A robot's turning column stands on this ring, which also holds the case of the first axis's reducer. Heights are from the floor. The column's face lies at 349 mm, with a 420 mm spigot reaching 6 mm down and 18 M16 threads on a 460 mm circle, the first at -30°. The reducer's 416 x 24 mm flange rests with its underside at 300 mm; below it a 360 mm nose reaches down to 238 mm, and 20 M12 screws sit on a 390 mm circle from 9°. A stop dog bolts up against 271 mm under the four column threads from -30° to 30°. A 35 mm wide gauge plate hangs at -140°, 207 mm from the axis, on two M5 screws and two 4 mm dowels. Seen from outside, one screw is 9 mm right of the plate's middle at 242 mm and the other 9 mm left at 257 mm; the dowels are the other way round. Fixed parts lie below 228 mm and outside 248 mm radius. The joint sees 15 kN m of tilt, and 63 kN m of twist in a crash. Oil must stay in. We need 4,000 a year.

The crash sets the joint. Eighteen M16 screws at about 110 kN each, with friction of 0.15 at 230 mm radius, hold 68 kN m against 63, so only one could be spared.

I cast it in ductile iron, which takes threads and lets both pilots be ground. The outside steps from 490 mm down to 420 at a ledge 271 mm up. Column screws enter from below through 78 mm of metal, and the same ledge seats the dog. Below the ledge the wall runs from 180 to 210 mm radius. The M12 threads, 25 mm deep, end just above it, where the metal is thicker.

Eighteen notches, 40 wide and 35 high, are cast between the screws. They take out about 3.2 kg and leave full metal round each hole. The 420 mm bore has a 2.7 mm chamfer in which an O-ring lies. Below 240 mm the reducer's 360 mm bore is cast 6 mm wider, so the grinding wheel runs out freely. A milled flat carries the gauge plate.

CAD program (FreeCAD, mm):

```python
"""Ring."""

import math
import FreeCAD as App
import Part
from FreeCAD import Vector

STOCK = 4  # on cast faces that are machined
DRAFT = 2
LEAD = 0.8  # lead-in chamfer of seats
RING_R, RING_SKIRT_R, RING_BOTTOM, RING_LEDGE, RING_TOP = 245, 210, 233, 271, 349
RING_TEETH, RING_SCREW_R, NOTCH_W, NOTCH_H, NOTCH_R = 18, 230, 40, 35, 224
A1_THICK, A1_NOSE, A1_CASE_BOLTS = 24, 360, (12, 390, 20, 9)
PITCH = {5: 0.8, 12: 1.75}
CLEAR = {16: 17.5}
A1_SEAT = 324
RING_BORE = 420
RING_CHAMFER = 2.7
RING_RELIEF = 240
GAUGE_DOWEL = (4, 10)
GAUGE_DOWEL_DEPTH = 5.5
A1_GAUGE_ANGLE = -140
NOTCH_PLATE_R, NOTCH_PLATE_Z = 207, 202  # gauge plate: its back from the axis; its lower edge
NOTCH_PLATE_SCREWS, NOTCH_PLATE_DOWELS = [(-9, -40), (9, -55)], [(9, -40), (-9, -55)]

X, Z = Vector(1, 0, 0), Vector(0, 0, 1)


def polar(r, angle):
    return r * math.cos(math.radians(angle)), r * math.sin(math.radians(angle))


def circle_of(d, count, start=0):
    return [polar(d / 2, start + 360 * k / count) for k in range(count)]


def corners(x, y, at=(0, 0)):
    return [(at[0] + i * x, at[1] + j * y) for i, j in ((1, 1), (-1, 1), (-1, -1), (1, -1))]


def turned(profile):
    """A profile of (radius, z) revolved about z."""
    points = [Vector(r, 0, z) for r, z in profile]
    face = Part.Face(Part.makePolygon(points + points[:1]))
    return face.revolve(Vector(0, 0, 0), Z, 360)


def outline(w, h, radius, at, z):
    """A rectangle with round corners, facing +z."""
    arcs = [Part.makeCircle(radius, Vector(x, y, z), Z, 90 * k, 90 * k + 90)
            for k, (x, y) in enumerate(corners(w / 2 - radius, h / 2 - radius, at))]
    edges = []
    for a, b in zip(arcs, arcs[1:] + arcs[:1]):
        edges += [a, Part.makeLine(a.Vertexes[-1].Point, b.Vertexes[0].Point)]
    return Part.Wire(edges)


def drilled(d, top, depth, tip=140):
    return [(d / 2, top + 1), (d / 2, top - depth), (0, top - depth - d / 2 * math.tan(math.radians(90 - tip / 2))), (0, top + 1)]


def tapped(d, top, depth):
    """Thread at its nominal diameter, with the core drill below it."""
    pitch = PITCH[d]
    core = round(d - pitch + 0.01, 1)
    return [(d / 2, top + 1), (d / 2, top - depth), (core / 2, top - depth), *drilled(core, top, depth + 3 * pitch)[1:]]


def reamed(d, top, depth, tip):
    return [*drilled(d, top, depth, tip)[:2], (d / 2 - 0.1, top - depth), *drilled(d - 0.2, top, depth + 2, tip)[1:]]


def holes(profile, places):
    cutter = turned(profile)
    return [cutter.translated(Vector(x, y, 0)) for x, y in places]


def ring_outside():
    ring = turned([(0, RING_BOTTOM), (RING_SKIRT_R - 1, RING_BOTTOM), (RING_SKIRT_R, RING_LEDGE - STOCK), (RING_R - 1, RING_LEDGE - STOCK),
                   (RING_R + 1, RING_TOP + STOCK), (0, RING_TOP + STOCK)])
    rim = [e for e in ring.Edges if isinstance(e.Curve, Part.Circle) and abs(e.CenterOfMass.z - RING_BOTTOM) < 0.01]
    ring = ring.makeFillet(3, rim)

    z0, z1 = RING_LEDGE - 2 * STOCK, RING_LEDGE + NOTCH_H
    inset = (z1 - z0) * math.tan(math.radians(DRAFT))
    centre = (NOTCH_R + 20, 0)
    notch = Part.makeLoft([outline(40, NOTCH_W, 7, centre, z0),
                           outline(40 - 2 * inset, NOTCH_W - 2 * inset, 7 - inset, centre, z1)], True, True)
    notch = notch.makeFillet(4, [e for e in notch.Edges if abs(e.CenterOfMass.z - z1) < 0.01])
    return ring.cut([notch.rotated(Vector(0, 0, 0), Z, 360 * k / RING_TEETH) for k in range(RING_TEETH)])


def ring_bore():
    flange = A1_SEAT - A1_THICK
    return turned([
        # Cast clear below the bore
        (0, RING_BOTTOM - 1), (A1_NOSE / 2 + 3, RING_BOTTOM - 1), (A1_NOSE / 2 + 3, RING_RELIEF),
        # A1 case pilot
        (A1_NOSE / 2, RING_RELIEF), (A1_NOSE / 2, flange - LEAD), (A1_NOSE / 2 + LEAD, flange),
        # room for the A1 flange
        (RING_BORE / 2 - 1, flange), (RING_BORE / 2 - 1, RING_TOP - 10),
        # column pilot; an O-ring lies in the chamfer
        (RING_BORE / 2, RING_TOP - 10), (RING_BORE / 2, RING_TOP - RING_CHAMFER), (RING_BORE / 2 + RING_CHAMFER, RING_TOP),
        # joint face
        (RING_R + 5, RING_TOP), (RING_R + 5, RING_TOP + STOCK + 1), (0, RING_TOP + STOCK + 1)])


RING_SCREWS = circle_of(2 * RING_SCREW_R, RING_TEETH, -1.5 * 360 / RING_TEETH)  # the first four also hold the stop dog

# column screws and A1 case screws
top_holes = holes(drilled(CLEAR[16], RING_TOP, RING_TOP - RING_LEDGE + STOCK + 1), RING_SCREWS)
top_holes += holes(tapped(A1_CASE_BOLTS[0], A1_SEAT - A1_THICK, 25), circle_of(*A1_CASE_BOLTS[1:]))

# ledge for the screw heads
ledge_z = RING_LEDGE - STOCK - 3
ledge = turned([(RING_SKIRT_R + 1, ledge_z), (RING_R + 3, ledge_z), (RING_R + 3, RING_LEDGE), (RING_SKIRT_R + 1, RING_LEDGE)])

# flat for the notch plate
flat = Part.Face(outline(22, 100, 10, (NOTCH_PLATE_R + 11, 0), RING_BOTTOM - 1))
flat = flat.extrude(Vector(0, 0, RING_LEDGE - STOCK - RING_BOTTOM))
flat = flat.rotated(Vector(0, 0, 0), Z, A1_GAUGE_ANGLE)

# notch plate screws and gauge dowels, square to the flat
flat_at = (App.Placement(Vector(0, 0, 0), App.Rotation(Z, A1_GAUGE_ANGLE - 90))
           * App.Placement(Vector(0, NOTCH_PLATE_R, NOTCH_PLATE_Z), App.Rotation(X, -90)))  # turns z to y
flat_holes = holes(tapped(5, 0, 14), NOTCH_PLATE_SCREWS)
flat_holes += holes(reamed(GAUGE_DOWEL[0], 0, GAUGE_DOWEL_DEPTH, 118), NOTCH_PLATE_DOWELS)
flat_holes = [hole.transformed(flat_at.toMatrix()) for hole in flat_holes]

ring = ring_outside().cut(ring_bore())
ring = ring.cut(ledge).cut(flat)
ring = ring.cut(top_holes + flat_holes)

result = ring.removeSplitter()
Part.show(result)
```
